The motor cover on a robot's shoulder is a spun dome of soft aluminium, and its thin flange will not press evenly on its gasket. Give the screws something to bear on.

From the dome's axis:
- Dome wall 246 mm outside, with a 3 mm bend radius into the flange.
- Flange 290 mm outside, 2 mm thick.
- Rubber gasket under it, 246 to 290 mm, 3 mm thick, to be squeezed by a fifth.
- Sixteen M6 threads in the casting below, on a 270 mm circle, the first at 11.25°.

The chamber holds purge air at up to 40 mbar. The joint must keep IP65 in a paint booth that is washed down. The cover comes off for motor service. Yearly need: 40.

Screws on the 270 mm circle stand 53 mm apart. At 1 MPa of gasket pressure over its 22 mm width, the 2 mm aluminium flange alone would bow about 0.4 mm between them. The whole squeeze is only 0.6 mm, so the gasket could leak there.

A flat steel ring on top of the flange cures that. At 6 mm thick it bows less than 0.01 mm under the same load.

It is laser cut from S355 plate, drilled in a jig and painted. The bore is 254 mm, and the outside matches the flange at 290 mm. The sixteen holes are 6.6 mm.

The bore has to clear the 3 mm bend, which ends at 252 mm. Play in the holes of ring and flange lets the two shift by up to 0.6 mm, and the edge of a 252 mm bore would then ride about 0.06 mm up the bend. At 254 mm there is 1 mm all round, so at least 0.4 mm is left.

Because the ring is loose, the dome stays a simple spinning with a plain flange.

CAD program (build123d, mm):

```python
"""Shoulder ring."""

import math
from typing import NamedTuple
from build123d import *

PZ = (0, 0, 1)
CLEARANCE = {3: 3.4, 4: 4.5, 5: 5.5, 6: 6.6, 8: 9, 10: 11, 12: 13.5, 16: 17.5, 20: 22}


class Holes(NamedTuple):
    """Like holes: their mouths, direction, drill and full depth; a thread, a reamed size, or a counterbore (d, height) above the mouth."""
    at: list
    along: tuple
    d: float
    depth: float
    thread: float = 0
    pitch: float = 0
    deep: float = 0
    ream: float = 0
    sink: tuple = ()


def passing(m, at, along, length, sink=()):
    return Holes(at, along, CLEARANCE[m], length + 1, sink=sink)


def polar(r, angle):
    return r * math.cos(math.radians(angle)), r * math.sin(math.radians(angle))


def circle_of(pcd, count, z, first=0.0, centre=(0, 0)):
    """Points on a bolt circle about an axis along z."""
    return [(centre[0] + x, centre[1] + y, z) for x, y in (polar(pcd / 2, first + k * 360 / count) for k in range(count))]


SHOULDER_RIM = 292
SHOULDER_COVER_PCD, DOME_SCREWS = 270, 16


class Dome(NamedTuple):
    """A spun cover: z = 0 is its crown, the flange's seat lies at height."""
    d: float
    height: float
    corner: float
    flange: float
    pcd: float
    screw: int


DOME_T, DOME_BEND, DOME_RING_T = 2, 3, 6  # a steel ring under the screws presses the soft flange evenly on its gasket
DOME_RING_GAP = 1  # from the bend to the ring's bore; the screw holes let the ring shift by 0.6
SHOULDER_COVER = Dome(246, 85, 60, SHOULDER_RIM - 2, SHOULDER_COVER_PCD, 6)


def cut_circles(d, centres):
    with Locations(*[p[:2] for p in centres]):
        Circle(d / 2, mode=Mode.SUBTRACT)


def flat_ring(bore, od, t, holes):
    with BuildPart() as piece:
        with BuildSketch():
            Circle(od / 2)
            Circle(bore / 2, mode=Mode.SUBTRACT)
            cut_circles(holes.d, holes.at)
        extrude(amount=t)
    return piece.part


def dome_holes(dome):
    return passing(dome.screw, circle_of(dome.pcd, DOME_SCREWS, dome.height - DOME_T, 180 / DOME_SCREWS), PZ, DOME_T)


def ring_holes(dome):
    return passing(dome.screw, [(x, y, 0) for x, y, _ in dome_holes(dome).at], PZ, DOME_RING_T)


dome = SHOULDER_COVER

result = flat_ring(dome.d + 2 * (DOME_BEND + DOME_RING_GAP), dome.flange, DOME_RING_T, ring_holes(dome))
```
